- Job: the fixed seat of a spring-loaded check in a drinking-water valve. It also lets a repairer pull the check out by hand. 20,000 a year.
- Datum: the upstream face.
- Fits a 44 mm bore and must seal in it.
- Backpressure of 12.1 bar pushes it upstream with 1,840 N, onto a ring of 37.2 mm inside and 42 mm outside diameter.
- A flat silicone disc, 31.4 mm across, closes on it 15.6 mm behind the datum with 7 N.
- A cage locks on from behind by a 28° turn. Its ring is 39 mm inside. Two opposite lugs reach in to 35.2 mm diameter, from 9 to 11.5 mm behind the datum, with 0.3 mm pips on their rear faces.
- Water at up to 82 °C passes at 190 l/min with little loss.

Glass-filled polypropylene, injection moulded, suits this shape at 20,000 a year. The throat is 27 mm, where 190 l/min runs at 5.5 m/s, so the entry is a bell mouth that narrows from 35 mm.

A bar about 3 mm wide and 5.5 mm deep crosses the mouth, to pull by and to turn the bayonet. Its nose is rounded to R 1.3 against the flow. The gate sits on a small flat in its middle, away from the sealing lip.

The lip is rounded to R 0.75 and is drawn 0.4 mm into the disc's rest plane. Nothing else stops the disc, so it is the spring that keeps the rubber nipped: 7 N round a lip 28.6 mm across, or 0.08 N/mm. Two lugs, 6.4 mm wide, sit behind those of the cage.

A 39.5 × 2.5 O-ring seals the bore. Its groove leaves 1.95 mm, a squeeze of 22 %. The groove is moulded with 0.3 mm of stock and then turned, so no mould seam crosses the seal. On the upstream ring the thrust bears with 1,840 / 298 mm² = 6.2 MPa.

CAD program (CadQuery, mm):

```python
"""Check seat. The groove is turned, so that no seam of the mould runs under the O-ring"""

import math

import cadquery as cq

BORE_R = 22
THROAT_R, SHOULDER_Z, NECK_R, LUG_Z, NECK_Z, LIP_Z = 13.5, 8.5, 17.2, 11.5, 14, 16
LUG_W = 6.4
PULL_W = 3.2
PULL_H = 5.5
PULL_NOSE_R = 1.3
PULL_GATE_R = 1.4
RING_R = (19.5, 21.8)
SEAL_Z = 5
GROOVE_W, GROOVE_R = 3.4, BORE_R - 1.95  # for the seat's O-ring

SEAT_INSIDE = [(LIP_Z - 0.5, THROAT_R + 0.1), (12, THROAT_R), (5, 17.4), (0, 17.6)]  # a bell mouth

outer = BORE_R - 0.1
mouth_z = SEAT_INSIDE[1][0]
nose_w = PULL_W - 2 * mouth_z * math.tan(math.radians(0.6))

# a bar across the mouth, to pull the module out by and to turn the bayonet
pull = (
    cq.Workplane("XZ")
    .polyline([(-nose_w / 2, 0), (nose_w / 2, 0), (PULL_W / 2, mouth_z), (-PULL_W / 2, mouth_z)])
    .close()
    .extrude(BORE_R, both=True)
    .faces("<Z")
    .edges("|Y")
    .fillet(PULL_NOSE_R)  # its nose is rounded against the flow, but for a flat at the gate
)
gate = (
    cq.Workplane("ZX")
    .polyline([(0, 0), (0, PULL_GATE_R), (PULL_H / 2, PULL_GATE_R + 0.05), (PULL_H / 2, 0)])
    .close()
    .revolve(360, (0, 0, 0), (1, 0, 0))
)
pull_limit = (
    cq.Workplane("ZX")
    .polyline([(0, 0), (0, GROOVE_R - 1), (SEAL_Z, GROOVE_R - 1), (mouth_z, THROAT_R + 1), (mouth_z, 0)])
    .close()
    .revolve(360, (0, 0, 0), (1, 0, 0))
)
behind_pull = (
    cq.Workplane("ZX")
    .polyline([(PULL_H, 0), (PULL_H, THROAT_R - 1.5), SEAT_INSIDE[1], (mouth_z, 0)])
    .close()
    .revolve(360, (0, 0, 0), (1, 0, 0))
)
pull = pull.union(gate).intersect(pull_limit).cut(behind_pull)

# profile points are (along, radius)
seat = (
    cq.Workplane("ZX")
    .moveTo(0, outer - 0.5)
    .lineTo(0.8, outer)
    .lineTo(SHOULDER_Z - 0.1, outer)
    .lineTo(SHOULDER_Z, NECK_R)
    .lineTo(NECK_Z, NECK_R)
    .lineTo(NECK_Z, THROAT_R + 2.2)
    .lineTo(LIP_Z - 0.5, THROAT_R + 1.5)
    .radiusArc(SEAT_INSIDE[0], 0.75)
    .lineTo(*SEAT_INSIDE[1])
    .radiusArc(SEAT_INSIDE[2], 8.5)
    .lineTo(*SEAT_INSIDE[3])
    .close()
    .revolve(360, (0, 0, 0), (1, 0, 0))
)

# bayonet lugs
lugs = (
    cq.Workplane("XY", origin=(0, 0, LUG_Z))
    .circle(RING_R[0] - 0.3)
    .circle(NECK_R - 1)
    .extrude(NECK_Z - LUG_Z)
    .intersect(cq.Workplane("XY").rect(2 * BORE_R, LUG_W).extrude(LIP_Z))
)

groove = (
    cq.Workplane("XY", origin=(0, 0, SEAL_Z - GROOVE_W / 2))
    .circle(BORE_R)
    .circle(GROOVE_R)
    .extrude(GROOVE_W)
)

result = pull.union(seat).union(lugs).cut(groove)
```
